The tail of a small walking toy is a stiff hose, 41 mm long with a 3.7 mm bore, that hangs from a screw reaching 11.3 mm into its top. We need the end that touches the floor, 44.5 mm below the hose's top. It drags over desks and vinyl under up to 0.8 N, must stay in the hose without glue after a push by hand, and has to leave at least 15 mm of hose empty above it so that the tail can flex; 5,000 a year.

A plain pin is enough, cut from 4 mm polypropylene rod. Polypropylene slides well on smooth floors and doesn't scratch a desk.

The rod is 0.3 mm larger than the bore, so the hose stretches over it and grips. At 16 mm long it has 12.5 mm inside the hose and 3.5 mm outside, which puts its end at the required 44.5 mm. Above it, 41 − 12.5 − 11.3 = 17 mm of hose stay free to bend.

Both ends have a 0.3 mm chamfer, turned on the lathe as the rod is cut to length, because tumbling hardly wears the edges of tough polypropylene. It narrows the end to 3.4 mm, less than the hose's bore. One end then enters the hose easily and the other doesn't catch on the floor, and since both are alike the pin can't go in the wrong way round.

CAD program (build123d, mm):

```python
"""Tail tip. z = 0 is the end on the floor, 44.5 mm below the hose's top; z points up into the hose."""

from build123d import *

LEAD_IN = 0.3  # chamfer on both ends
TIP_D = 4
TIP_L = 16
ON_BASE = (Align.CENTER, Align.CENTER, Align.MIN)

with BuildPart() as tip:
    Cylinder(TIP_D / 2, TIP_L, align=ON_BASE)
    chamfer(tip.edges().filter_by(GeomType.CIRCLE), LEAD_IN)

result = tip.part
```
